The open end of an aluminium crane rail, 64 wide and 105 high, needs a cover that keeps dust out of the wheel track and stops loose nuts sliding out of the slots. The rail offers two M6 threads, 13 either side of its middle and 58 above its underside, 16 deep. Separate buffers take the trolley's impact, so the cover sees only knocks, and it may stand no more than 1 mm outside the rail's outline; make 480 a year.

With no impact to carry, a flat plate is enough: 3 mm S235, laser cut in one pass and painted. It has the rail's full outline, 64 x 105, so one piece closes the track and every slot. The corners have a 2 mm radius, which leaves no sharp point at the end of an overhead rail.

Two 6.6 mm holes match the M6 threads. Their 0.3 mm of play all round would let the plate tilt until a lower corner stands 1.3 mm outside the rail, over the 1 mm allowed, so the fitter holds it flush with the rail's sides while tightening the screws. The program carries this instruction beside the holes. The plate is symmetrical left to right and has no bends, so it fits either way round at either end. A screw that clamps only 3 mm stretches very little and can work loose, so the M6 screws need a locking patch.

CAD program (build123d, mm):

```python
"""Rail cap, lying flat: x runs across the rail, and y counts up from the rail's underside."""

from build123d import *

SIDES = (-1, 1)
CLEARANCE = {4: 4.5, 5: 5.5, 6: 6.6, 8: 9, 10: 11, 12: 13.5}
RAIL_W = 64
RAIL_H = 105
PORT_Y = 13
PORT_Z = 58
RAIL_CAP_T = 3

with BuildPart() as part:
    with BuildSketch():
        RectangleRounded(RAIL_W, RAIL_H, 2, align=(Align.CENTER, Align.MIN))
        with Locations(*[(s * PORT_Y, PORT_Z) for s in SIDES]):
            Circle(CLEARANCE[6] / 2, mode=Mode.SUBTRACT)  # fitting: hold the cap flush with the rail's sides while tightening its screws
    extrude(amount=RAIL_CAP_T)

result = part.part
```
